A sheet loader's cantilever arm is a welded box, 170 mm deep, and this is one of its two side walls. Positions are given forward and up from its lower rear corner. An upright head plate, 333 mm high, is held between the walls by M10 screws at 1,394.5 forward and 20, 130, 190 and 310 up, with 10 mm pins at 75 and 240. A lifting column runs in front of it. Beside the column the wall carries stop posts at 1,490, two M18 × 1 sensors at 1,490 and 17 and 257 up, an M20 locking plunger at 1,593 and 19.5 up, which passes through the wall into a threaded boss welded to its inner face, and a chain guide that reaches to 1,680. The chain's cables come in through a 40 mm hole at 1,665 and 77.5 up. A junction box hangs on two M4 screws at 783 and 923, both 85 up. A key must reach an adjusting screw at 1,376 and 258.5 up. The wall takes 6.5 kN of shear, and a falling column hits its stop with about 9 kN. Hoses and hands need ways into the arm, whose floor has a hand hole of 240 × 260 mm just behind the head. Thirty are made a year.

The wall follows its neighbours' outline, so it is laser cut from 10 mm S235. It is 1,705 mm long and 170 mm deep, and rises to 333 mm where the head plate stands. The plate is thus held by its edges over its full height. In front of the head the wall runs on past the chain guide, so stops, sensors and lock need no bracket of their own.

Five 75 mm holes let hoses and fingers in. A man's hand, up to about 95 mm across the knuckles, doesn't pass them and goes in through the floor. The five holes lie at mid-height, where bending stresses the wall least, and leave 95 mm of depth. The shear there is 6,500 / (95 × 10) = 7 N/mm².

The sensors and the junction box's screws go straight into threads in the wall. The head's pins slide in 10.1 mm holes, and a 14 mm hole passes the key to the adjusting screw. The pins have only 0.09 mm of play, and holes cut before welding don't stay that true to the head. So the pin holes are left out of the laser cutting. Once the head is set square in the welded arm, they are drilled and reamed through wall and head together, for a press fit in the head, and then opened to 10.1 mm in the wall.

The model, in CadQuery:

```python
"""Arm far side."""

import cadquery as cq

CLEAR = {3: 3.4, 4: 4.5, 5: 5.5, 6: 6.6, 8: 9, 10: 11, 12: 13.5, 20: 22}


def row(count, pitch, middle=0):
    return [middle + (k - (count - 1) / 2) * pitch for k in range(count)]


TOWER_H = 1630
GIRDER_H = 200
PLATE = 10
FRAME_TOP = TOWER_H + GIRDER_H
PAD_T = 14.5
X_BLOCK = (48, 7.5, 100, 68, 18, 138, 106, 82, 62, 10, 18)
Z_BLOCK = (45, 6, 60, 60, 10, 97, 70, 40, 40, 8, 10)
X_SEAT_Z = FRAME_TOP + PAD_T
JACK_BLOCK = (20, 40, 15)
JACK_KEY_WAY = 14
CARRIAGE_Y = 2320
CARRIAGE_T = 25
CARRIAGE_SEAT = 6
CARRIAGE_Z = X_SEAT_Z + X_BLOCK[0] - CARRIAGE_SEAT
X_BLOCK_Y = row(3, 220, CARRIAGE_Y)
ARM_H = 170
ARM_Y = X_BLOCK_Y[0] + PLATE / 2
ARM_BRACKET = 3810
ARM_Z = CARRIAGE_Z + CARRIAGE_T
ARM_MID = ARM_Z + ARM_H / 2
ARM_HOLE, ARM_HOLES_Y = 75, row(2, 220, CARRIAGE_Y) + row(3, 310, 3113)
RAM_Y = 3645
RAM_D = 150
RAM_BACK = RAM_Y - RAM_D / 2
Z_SEAT_Y = RAM_BACK - PAD_T
HEAD_T = 25
HEAD_H = 333
HEAD_SEAT = 3
HEAD_FACE = Z_SEAT_Y - Z_BLOCK[0] + HEAD_SEAT
HEAD_Y = HEAD_FACE - HEAD_T
CHEEK_Y, CHEEK_BEVEL = (HEAD_Y - 150, HEAD_FACE + 10), 25  # the arm's sides rise to hold the head plate by its edges
HEAD_EDGE = HEAD_T - HEAD_SEAT
HEAD_SCREWS = (20, 130, 190, 310)
HEAD_DOWELS = (75, 240)
HEAD_LINE = HEAD_Y + HEAD_EDGE / 2
Z_DRIVE_Z = 2170
DOWEL_SLIP = 10.1
BUFFER_H = 30
STRIKER_T = 40
Z_ABSORBER = (25, 90, 25, 30)
ABSORBER_BUTTON = 10
ABSORBER_OUT = 30
Z_BUFFER_Y = 3595
Z_POST_Z = ARM_MID + 65
Z_ABSORBER_Z = Z_POST_Z + STRIKER_T / 2 + ABSORBER_OUT
Z_TIPS = (Z_ABSORBER_Z + Z_ABSORBER[2] + ABSORBER_BUTTON, ARM_MID - STRIKER_T / 2 - BUFFER_H)  # an absorber meets the falling ram, a buffer the rising one
SENSOR_D = 18
Z_SENSOR_Z = (Z_TIPS[1] - 18, Z_TIPS[0] + 22)  # limits, covered up to the solid stops; from 0.5 m/s the ram stops in 9 going up and 15 going down
LOCK_Y = 3698
LOCK_Z = 1931
LOCK_D = 20
Z_CHAIN_R = 60
Z_CHAIN_Y = 3650
Z_CHAIN_DUCT = 1989
JUNCTION_Y = 2958
JUNCTION_HOLES = row(2, 140)
ARM_DUCT_D = 40


# Runs on beside the ram, where it carries buffers, switches, lock and chain
outline = [
    (0, 0),
    (ARM_BRACKET - ARM_Y, 0),
    (ARM_BRACKET - ARM_Y, ARM_H),
    (Z_BUFFER_Y + 45 - ARM_Y, ARM_H),
    (Z_BUFFER_Y + 25 - ARM_Y, HEAD_H),
    (CHEEK_Y[0] + CHEEK_BEVEL - ARM_Y, HEAD_H),
    (CHEEK_Y[0] - ARM_Y, HEAD_H - CHEEK_BEVEL),
    (CHEEK_Y[0] - ARM_Y, ARM_H),
    (0, ARM_H),
]

side = (
    cq.Workplane("XY")
    .polyline(outline)
    .close()
    .extrude(PLATE)
    .faces(">Z")
    .workplane(origin=(0, 0, PLATE))
    .pushPoints([(y - ARM_Y, ARM_H / 2) for y in ARM_HOLES_Y])
    .hole(ARM_HOLE)
    .pushPoints([(HEAD_LINE - ARM_Y, z) for z in HEAD_SCREWS])
    .hole(CLEAR[10])
    .pushPoints([(HEAD_LINE - ARM_Y, z) for z in HEAD_DOWELS])
    .hole(DOWEL_SLIP)
    .pushPoints([(HEAD_Y - JACK_BLOCK[2] / 2 - ARM_Y, Z_DRIVE_Z - ARM_Z)])
    .hole(JACK_KEY_WAY)  # lets the key reach the jack screw
    .pushPoints([(Z_CHAIN_Y + 2 * Z_CHAIN_R - ARM_Y, Z_CHAIN_DUCT - ARM_Z)])
    .hole(ARM_DUCT_D)  # cable way to the chain
    .pushPoints([(Z_BUFFER_Y - ARM_Y, z - ARM_Z) for z in Z_SENSOR_Z])
    .hole(SENSOR_D)
    .pushPoints([(LOCK_Y - ARM_Y, LOCK_Z - ARM_Z)])
    .hole(CLEAR[LOCK_D])
    .pushPoints([(JUNCTION_Y + u - ARM_Y, ARM_H / 2) for u in JUNCTION_HOLES])
    .hole(4)
)

result = side
```
